A vending machine's condensing unit draws air from a vented corner at the left rear of the cabinet, and must not breathe its own exhaust. This part closes off that corner; 200 a year. Measure from its left wall, rear wall and floor, which rolls up behind at 37 mm radius.

The condenser's finned face looks left, 261.5 mm from the left wall. It is 276 mm wide, centred 233.5 mm from the rear, and 30 to 300 mm high. The unit's base, 20 mm high, reaches 8 mm further left. A closed chamber lies in front, its back 417 mm from the rear and its underside 179 mm up. Its floor juts out 3 mm behind, and the rail under its left edge runs on to 401.5 mm from the rear, 176 mm up. Above 320 mm there are pipes. Two 40 mm posts stand against the left wall, centred 58.5 and 393.5 mm from the rear.

A 6.4 mm pipe arrives 287 mm up, 26.5 mm from the rear, and rises 20 mm from the left wall, 153.5 from the rear. Cables come down beside it, 228 to 269 from the rear, and leave forward, 78.5 from the left wall, 82 mm up.

Warm air can come back from the side, the front or above, so the corner needs a wall, a front and a roof. All three are one blank of 1.5 mm DC01, laser-cut and folded, then welded in and powder-coated with the cabinet.

The side wall stands 11 mm from the condenser's fins and 3 mm from its base. Its window, 280 x 270 mm, matches the fins, and the narrow gap can be sealed with a foam strip. The front is only 174 mm high, as the chamber closes nearly all the space above it. The roof lies 316 mm up, just under the pipes. Roof and side wall end 9.5 mm short of the chamber's back, and this slit, some 350 mm long, would let in warm air through 33 cm². A self-adhesive foam strip 15 mm thick on the chamber's back, along both edges, closes it: once the chamber is in place, the sheet's edges sit 5.5 mm deep in the foam. The front, which has to pass under the rail, stops 5 mm below the chamber's floor and would leave another 9 cm² open. A second strip is stuck along the front's outer face and stands 8 mm above its top edge, so that the chamber's floor presses it down by 3 mm. Under the rail, which leaves only 2 mm, it is trimmed to stand 3 mm high. Both strips go on after the powder coat is baked. The model shows the sheet alone and still lacks them.

Each opening is kept small, because each one leaks. The posts get notches with 2 mm of play front and rear. Pipe and cables pass through slots with 10 mm round their centres, and the cables leave through a 22 mm hole that takes a grommet. The lower rear corner is rounded to follow the floor's rolled edge.

CAD program (build123d, mm):

```python
"""Air baffle. Walls off and roofs the corner from which the condenser draws, so that it doesn't breathe its own warm air.

x runs right from the cabinet's middle, y back from the door's face and z up from the ground:
the left wall is at x = -478.5, the rear wall at y = 888.5 and the cabinet's floor at z = 98.
"""

import math
from build123d import *

UP = (0, 0, 1)
BACK = (0, 1, 0)
CUT = Mode.SUBTRACT


def at(x, y, z, way=UP):
    """A place whose z axis looks along way; a screw that stands there points the other way."""
    return Location(Plane((x, y, z), z_dir=way))


def pair(half, middle=0):
    return (middle - half, middle + half)


def deeper(places, depth):
    return [place * Pos(0, 0, -depth) for place in places]


WIDTH = 960
DEPTH = 890
BOTTOM = 95
EDGE_R = 40
SKIN = 1.5
FLOOR_T = 3
HALF, INNER, FLOOR_Z = WIDTH / 2, WIDTH / 2 - SKIN, BOTTOM + FLOOR_T
TUBE = 40
POST_X, BAY, FRAME_END = INNER - TUBE / 2, INNER - TUBE, DEPTH - EDGE_R
MID_POST_Y = 495
REAR_POST_Y = FRAME_END - TUBE / 2
CHAMBER_Z = 280
REAR_Y = MID_POST_Y - TUBE / 2
CABLE_HOLE = 22
CONDENSER = Pos(0, 655, FLOOR_Z) * Rot(0, 0, -90)  # takes air from the left
BAFFLE_X, BAFFLE_TOP, BAFFLE_CABLES = -228, 414, at(-400, REAR_Y + SKIN, 180, BACK)
INTAKE_HALF = 140
INTAKE_Z = (FLOOR_Z + 30, FLOOR_Z + 300)
LIQUID_Z, LIQUID_RISER_Y, CELLAR_Y, LINE_ROOM = 385, 735, (620, 660), 10  # where the pipe and the cables pass the baffle


def drum(places, d, length, mode=Mode.ADD):
    """Cylinders that stand on the places."""
    with Locations(*(places if isinstance(places, list) else [places])):
        Cylinder(d / 2, length, align=(Align.CENTER, Align.CENTER, Align.MIN), mode=mode)


def holes(places, d, depth, skip=0):
    """Plain holes that run down from skip under the places."""
    drum(deeper(places, skip + depth), d, depth, CUT)


def outline(corners):
    """A face through corners (u, v), or (u, v, radius) where the corner is round."""
    points, runs = [Vector(c[0], c[1]) for c in corners], []
    for k, corner in enumerate(corners):
        p, radius = points[k], corner[2] if len(corner) > 2 else 0
        a, b = (points[k - 1] - p).normalized(), (points[(k + 1) % len(points)] - p).normalized()
        half = math.radians(a.get_angle(b)) / 2
        reach = radius / math.tan(half) if radius else 0
        runs.append((p + a * reach, p + (a + b).normalized() * (radius / math.sin(half) - radius), p + b * reach) if radius else (p, None, p))
    edges = [Edge.make_three_point_arc(*run) for run in runs if run[1] is not None]
    edges += [Edge.make_line(a[2], b[0]) for a, b in zip(runs, runs[1:] + runs[:1]) if (a[2] - b[0]).length > 1e-6]
    return Face(Wire(edges))


def panel(us, vs, radius=0):
    """A rectangle between two pairs of edges."""
    return outline([(us[0], vs[0], radius), (us[1], vs[0], radius), (us[1], vs[1], radius), (us[0], vs[1], radius)])


def bent_section(path, t, radius):
    """The section of a bent sheet: path is one face, the metal lies to its left, radius is the inner one."""
    points = [Vector(*p) for p in path]
    lefts = [Vector(0, 0, 1).cross(b - a).normalized() for a, b in zip(points, points[1:])]
    near, far = [path[0]], [tuple(points[0] + lefts[0] * t)[:2]]
    for p, a, b in zip(points[1:], lefts, lefts[1:]):
        turns_left = a.cross(b).Z > 0
        near.append((p.X, p.Y, radius + t * turns_left))
        far.append((*tuple(p + (a + b) * (t / (1 + a.dot(b))))[:2], radius + t * (not turns_left)))
    return outline(near + [path[-1], tuple(points[-1] + lefts[-1] * t)[:2]] + far[::-1])


def prism(face, axis, span, mode=Mode.ADD):
    """Extrudes a face along x (drawn in y, z), y (drawn in x, z) or z (drawn in x, y) between two coordinates."""
    low, high = sorted(span)
    plane = {"x": Plane.YZ.offset(low), "y": Plane.XZ.offset(-high), "z": Plane.XY.offset(low)}[axis]
    extrude(plane * face, amount=high - low, dir=plane.z_dir, mode=mode)


def fold(path, t, axis, span, radius=None):
    """A bent sheet of one section; unless given, the inner radius is one thickness, and 1 more from 3 mm."""
    prism(bent_section(path, t, radius or (t if t < 3 else t + 1)), axis, span)


def intake_outline(grow=0):
    return panel(pair(INTAKE_HALF + grow, CONDENSER.position.Y), (INTAKE_Z[0] - grow, INTAKE_Z[1] + grow), 8)


sheet, roof, low = (BAFFLE_X - SKIN, BAFFLE_X), (BAFFLE_TOP - SKIN, BAFFLE_TOP), CHAMBER_Z - 8
front, rear = REAR_Y + 6, DEPTH - FLOOR_T - 1  # foam strips close the gaps that low and front leave to the chamber
with BuildPart() as baffle:
    fold([(2 - BAY, REAR_Y), (BAFFLE_X, REAR_Y), (BAFFLE_X, front)], SKIN, "z", (FLOOR_Z, low))
    prism(outline([(front, FLOOR_Z), (rear, FLOOR_Z, EDGE_R - FLOOR_T), (rear, low), (front, low)]), "x", sheet)
    fold([(BAFFLE_X, low), (BAFFLE_X, BAFFLE_TOP), (2 - INNER, BAFFLE_TOP)], SKIN, "y", (front, rear))
    for y in (MID_POST_Y, REAR_POST_Y):
        prism(panel((-HALF, -BAY), pair(TUBE / 2 + 2, y), 2), "z", roof, CUT)
    for near, far in (CELLAR_Y, (LIQUID_RISER_Y, LIQUID_RISER_Y)):
        prism(panel((-WIDTH, LINE_ROOM - POST_X), (near - LINE_ROOM, far + LINE_ROOM), 5), "z", roof, CUT)
    prism(panel((FRAME_END, DEPTH + LINE_ROOM), pair(LINE_ROOM, LIQUID_Z), 5), "x", sheet, CUT)
    prism(intake_outline(), "x", sheet, CUT)
    holes([BAFFLE_CABLES], CABLE_HOLE, SKIN)

result = baffle.part
```
